- Keeps a sprocket's bearing at its distance from the gearbox, and passes on the clamping force of the shaft's end nut.
- Datum: the end of the gearbox's hollow shaft, which is 40 outside and 25 inside.
- The bearing's inner ring starts at 85.5. It is 25 inside and 32 outside, with a seal just beyond.
- A 25 shaft runs through; a fixed housing web with a 33 bore surrounds the spacer.
- M16 castle nut, tightened to 80 N m: about 25 kN of compression. It is then turned on to the next slot for its split pin, up to 60° further, which would bring the compression to about 85 kN if nothing yielded. Keys elsewhere carry the torque.
- Turns with the shaft at up to 100 rpm, in a closed but possibly damp space.
- Yearly need: 600.

This is a strut under at least 25 kN that happens to turn, so what matters is its end area and two parallel faces. A plain tube turned from S235 gives both, and a phosphate coat is enough inside the closed housing.

The outside is 32, the same as the bearing's inner ring: broad support for the ring, no contact with its seal, and 0.5 mm of air to the web. The bore is 25.2, so that the spacer slides over the shaft and leaves the locating to the bearing and the gearbox.

The ends are the weakest place, because 0.5 chamfers reduce them to 31 across. That leaves 256 mm², and 25,000 / 256 = 98 MPa. The rounded edge of the ring's bore raises that to about 140 at the contact, still under the yield of 235. The length of 85.5 is the one close dimension, as it sets where the bearing sits.

That holds at 80 N m, but wouldn't always at the next slot. 60° on a 2 mm pitch is 0.33 mm of travel, and the shaft and the clamped parts together give only about 0.0055 mm per kN. So the force would climb by 60 kN to about 85 if nothing yielded, and 85,000 / 256 = 332 MPa, some 40% over the yield. A harder spacer wouldn't help: the shaft's M16 thread, 157 mm² of C45, would then see about 540 MPa and stretch for good. So the nut is turned on to its slot only up to 120 N m: 37.5 kN, or about 210 MPa at the contact. The 12.5 kN from 80 to 120 N m take just 0.07 mm, or 12° of turn, so about four nuts in five find no slot by then. For these, the washer under the nut is faced by 0.1 mm for each 18° still missing and 0.03 mm more, 0.3 mm at most, and the nut is tightened again. Its slot then lines up near 100 N m.

The model, in build123d:

```python
"""Output spacer."""

from build123d import *

PLATE = 4
TRACK_Y = 408
BEARING_W = 14
ROLLER_L = 96
IDLER_HUB_L = 60
AXLE_D = 20
AXLE_HOLE = 20.5
SPACER_D, SPACER_BORE = 28, 21
BUSH_FLANGE = 2.5
BUSH_FLOAT = 0.5
EYE_D, EYE_W = 32, 22
EYE_SLEEVE_D, EYE_PLAY, EYE_FLOAT = 25, 0.2, 0.3
SPROCKET_HUB_L = 30
OUTPUT_SPACER_D = 32
GEARBOX_W = 92
GEARBOX_SPIGOT = 2.5
OUTPUT_BEARING_W = 12
OUTPUT_FLANGE = 10
BEAM_W = 132
SIDE_Y = 311
CHEEK_Y = 250  # inner face
HEIGHT_ROD_Y = 288
FLAIL_BUSH_D, FLAIL_BUSH_L, FLAIL_BOLT_HOLE = 16, 9, 10.5
RING_HUB_L = 28
EXTENSION_Y = 178
EXTENSION_COLLAR_W = 4
TENSIONER_SPACER_L = 5.5
TENSIONER_COLLAR_D = 18
WASHERS = {8: (8.4, 16, 1.6), 10: (10.5, 20, 2), 12: (13, 24, 2.5), 20: (21, 37, 3)}
WASHER_T = WASHERS[AXLE_D][2]
BEAM_IN, BEAM_OUT = BEAM_W / 2 - PLATE, BEAM_W / 2
ROCKER_IN = BEAM_OUT + BUSH_FLANGE + BUSH_FLOAT
SIDE_IN, CHEEK_OUT = SIDE_Y - PLATE, CHEEK_Y + PLATE
GEARBOX_FACE, GEARBOX_HALF = SIDE_IN - PLATE - OUTPUT_FLANGE, GEARBOX_W / 2 - GEARBOX_SPIGOT
GEARBOX_Y = GEARBOX_FACE - GEARBOX_HALF
OUTPUT_FROM = GEARBOX_Y - GEARBOX_W / 2
OUTPUT_BEARING_Y = TRACK_Y - SPROCKET_HUB_L / 2 - OUTPUT_BEARING_W
BEARING_HOUSING_Y = EXTENSION_Y + RING_HUB_L + EXTENSION_COLLAR_W
BEARING_HOUSING_L = CHEEK_Y - BEARING_HOUSING_Y
SPACERS = {  # outside, bore, length
    "Roller sleeve": (SPACER_D, SPACER_BORE, ROLLER_L - 2 * BEARING_W),
    "Road wheel spacer": (SPACER_D, SPACER_BORE, ROCKER_IN - ROLLER_L / 2),
    "Rear roller spacer": (SPACER_D, SPACER_BORE, BEAM_IN - ROLLER_L / 2),
    "Idler sleeve": (SPACER_D, SPACER_BORE, IDLER_HUB_L - 2 * BEARING_W),
    "Idler spacer": (SPACER_D, SPACER_BORE, BEAM_IN - WASHER_T - IDLER_HUB_L / 2),
    "Bogie sleeve": (SPACER_D, SPACER_BORE, 2 * BEAM_IN),
    "Output spacer": (OUTPUT_SPACER_D, 25.2, OUTPUT_BEARING_Y - OUTPUT_FROM - GEARBOX_W),
    "Stud spacer": (SPACER_D, SPACER_BORE, HEIGHT_ROD_Y - EYE_W / 2 - CHEEK_OUT),
    "Stud collar": (WASHERS[AXLE_D][1], SPACER_BORE, SIDE_IN - HEIGHT_ROD_Y - EYE_W / 2),
    "Rod eye": (EYE_D, AXLE_HOLE, EYE_W),
    "Height eye": (EYE_D, EYE_SLEEVE_D + EYE_PLAY, EYE_W - 2 * EYE_FLOAT),
    "Eye sleeve": (EYE_SLEEVE_D, AXLE_HOLE, EYE_W),
    "Flail bush": (FLAIL_BUSH_D, FLAIL_BOLT_HOLE, FLAIL_BUSH_L),
    "Tensioner spacer": (TENSIONER_COLLAR_D, 12.5, TENSIONER_SPACER_L),
    "Housing sleeve": (SPACER_D, SPACER_BORE, BEARING_HOUSING_L - 2 * BEARING_W),
}
CHAMFER = 0.5
UP = (Align.CENTER, Align.CENTER, Align.MIN)
name = "Output spacer"  # its ends bear 37.5 kN at most: the shaft's nut stops at 120 N m

d, bore, length = SPACERS[name]
with BuildPart() as tube:
    Cylinder(d / 2, length, align=UP)
    chamfer(tube.edges().filter_by(GeomType.CIRCLE), CHAMFER)
    Cylinder(bore / 2, length, align=UP, mode=Mode.SUBTRACT)

result = tube.part
```
